Six spacers hold the top plate of a small racing quadcopter 23 mm above its middle plate. An M3 screw enters each end, reaching up to 6 mm in; at the arms the lower screw also takes about 110 N of pull at full thrust. Plastic side covers and a tail bracket slide over the spacers with bores of 5.2 and 5.3 mm, and two of the covers' eyes are clamped on. The craft crashes often and every gram counts. Yearly need: 12,000.

The length is set by the plates at 23 mm, and the sliding covers limit the diameter. A 5 mm round passes the 5.2 mm bores with 0.2 mm to spare and leaves 1 mm of wall outside an M3 thread.

Aluminium 7075-T6 is light and strong enough for that thin wall: 110 N over the 12.6 mm² left round the thread is only 9 MPa, so tightening the screw loads it more than flight does. The piece is turned from bar, which suits 12,000 plain round parts.

Each end is drilled 8.5 mm and tapped 7 mm deep, so a screw reaching 6 mm in never bottoms before it clamps. The middle stays solid. Both ends are alike, so it cannot be fitted the wrong way up. A 0.15 mm chamfer breaks the outer edges and helps the covers start, while a 0.3 mm lead-in starts the screws.

CAD program (OpenSCAD, mm):

```openscad
// Standoff.

$fn = 96;

POST_D = 5;
POST_L = 23;
SPACER_TAP_DEEP = 7;
SPACER_DRILL_DEEP = 8.5;
M3 = 3;
LEAD_IN = 0.3;
CHAMFER = 0.15;

tap_drill = M3 - 0.5;

// Half a section of one tapped hole (radius, z), from its mouth to its tip.
end = [
    [M3 / 2 + LEAD_IN, 0],
    [M3 / 2, LEAD_IN],
    [M3 / 2, SPACER_TAP_DEEP],
    [tap_drill / 2, SPACER_TAP_DEEP],
    [tap_drill / 2, SPACER_DRILL_DEEP],
    [0, SPACER_DRILL_DEEP + 0.3 * tap_drill]
];

module post() {
    rotate_extrude()
        polygon(concat(
            end,
            [for (i = [len(end) - 1 : -1 : 0]) [end[i][0], POST_L - end[i][1]]],
            [
                [POST_D / 2 - CHAMFER, POST_L],
                [POST_D / 2, POST_L - CHAMFER],
                [POST_D / 2, CHAMFER],
                [POST_D / 2 - CHAMFER, 0]
            ]
        ));
}

post();
```
